- Sloping brace behind an upright in a plate rack on a rail cart.
- Needed: 630 a year, 21 for each cart.
- Datum: the middle of its foot, on the flat top of an 80 mm square sleeper; x toward the upright, z up.
- It leans 13° toward the upright, which leans 4° toward it. The upright's foot is centred at x = 496, and it is 80 square.
- At the top it carries a 3 mm cap and, on that, a tube that lies square against the upright's rear face. The cap's underside is centred at x = 317, z = 1,373.
- Two level rungs, 80 square, meet its front face at z = 390 and 810.
- Load: up to 10 kN of compression when a crane knocks plates against the rack.
- Indoors, painted.

A brace in compression, made 630 times a year, should be one saw cut at each end and nothing more. I take 80 × 80 × 3 square tube in S235: it is as wide as the sleeper and the rungs, so the sides lie flush. Along them the weld fills the groove that the rounded tube corners leave; the other seams are fillets.

The centreline is 1,409 long. The foot is cut at 13° to sit flat on the sleeper. The top is cut at 17°, the sum of both leans, so the cap lies square to the upright and the tube beds flat on it. The upper end stops about 1 mm short of the upright and never has to be fitted to it; the tube above ties the two together.

The wall has some 900 mm² of section, so 10 kN is only 11 MPa. The width is there for the joints, not for strength. The 3 mm wall leaves enough metal for the fillet welds.

The part in CadQuery (millimetres):

```python
"""Back post. Here z runs up its centreline from the middle of the foot; on the sleeper it leans 13° toward +x."""

import math
import cadquery as cq

WIDTH = 1200
TUBE = 80
POST_WALL = 3
TUBE_CAP_T = 3
HEAD_TUBE = 50
HEAD_TUBE_AT = 1410
SLEEPER_L = WIDTH - 2 * TUBE_CAP_T
LOAD_LEAN = -4
LOAD_POST_X = -60
BACK_LEAN = 13
BACK_POST_X = -SLEEPER_L / 2 + TUBE / 2 / math.cos(math.radians(BACK_LEAN))
BACK_POST_TOP = HEAD_TUBE_AT - HEAD_TUBE / 2 - TUBE_CAP_T
BACK_POST_L = (BACK_POST_TOP - (BACK_POST_X - LOAD_POST_X) * math.sin(math.radians(LOAD_LEAN))) / math.cos(math.radians(BACK_LEAN - LOAD_LEAN))


def tan(degrees):
    return math.tan(math.radians(degrees))


def square_tube(size, wall, length, start=0, end=0):
    """Cold-formed tube along z from 0, with its ends mitred across x."""
    blank = cq.Workplane("XY").workplane(offset=-size)
    bore = (
        blank.rect(size - 2 * wall, size - 2 * wall)
        .extrude(length + 2 * size)
        .edges("|Z")
        .fillet(wall)
    )
    tube = (
        blank.rect(size, size)
        .extrude(length + 2 * size)
        .edges("|Z")
        .fillet(2 * wall)
        .cut(bore)
    )
    mitred = (
        cq.Workplane("XZ")
        .polyline([
            (-size, -size * tan(start)),
            (size, size * tan(start)),
            (size, length + size * tan(end)),
            (-size, length - size * tan(end)),
        ])
        .close()
        .extrude(size, both=True)
    )
    return tube.intersect(mitred)


BACK_POST = (TUBE, POST_WALL, BACK_POST_L, BACK_LEAN, BACK_LEAN - LOAD_LEAN)

result = square_tube(*BACK_POST)
```
